Mechanics reach a drive belt and two cable plugs inside a robot's elbow through an opening 116 mm wide and 120 mm high, with 12 mm corner radii, in a flat cast wall. This part, of which 100 a year are needed, closes it against foam dust and uses four M4 threads in the wall, at ±46 mm across and ±67 mm up and down from the opening's centre. It rides on the moving arm, where every gram loads the shoulder, and someone may lean on its middle with 200 N.

A flat plate is enough, because the wall is flat and nothing has to be held inside. Aluminium 6061-T6 weighs about a third of steel, and laser cutting makes outline and holes in one pass without tooling.

The plate is 134 × 148 mm. That leaves a 9 mm land at the sides for sealing and 14 mm above and below, where the screws sit. The 4.5 mm holes let it settle on the threads, and 8 mm corners are easier on hands.

Thickness is 3 mm. Taken as a strip 60 mm wide between screws 134 mm apart, a 200 N push gives 200 × 134 / 4 / (60 × 3² / 6) = 74 MPa, under a third of yield. The real plate is held on all sides and sees less.

CAD program (build123d, mm):

```python
"""Window cover."""

from build123d import *

CLEARANCE = {3: 3.4, 4: 4.5, 5: 5.5, 6: 6.6, 8: 9, 10: 11, 12: 13.5, 16: 17.5}
O = (0, 0)


def corners(u, v, centre=O):
    return [(centre[0] + a * u, centre[1] + b * v) for a, b in ((1, 1), (-1, 1), (-1, -1), (1, -1))]


COVER_T = 3
WINDOW_AT = (198, 235)
WINDOW_COVER = (134, 148)
WINDOW_SCREWS = corners(46, 67, WINDOW_AT)
size = WINDOW_COVER
radius = 8
holes = [(x - WINDOW_AT[0], z - WINDOW_AT[1]) for x, z in WINDOW_SCREWS]
screw = 4

with BuildPart() as cover:
    with BuildSketch():
        RectangleRounded(*size, radius)
        with Locations(*holes):
            Circle(CLEARANCE[screw] / 2, mode=Mode.SUBTRACT)
    extrude(amount=COVER_T)

result = cover.part
```
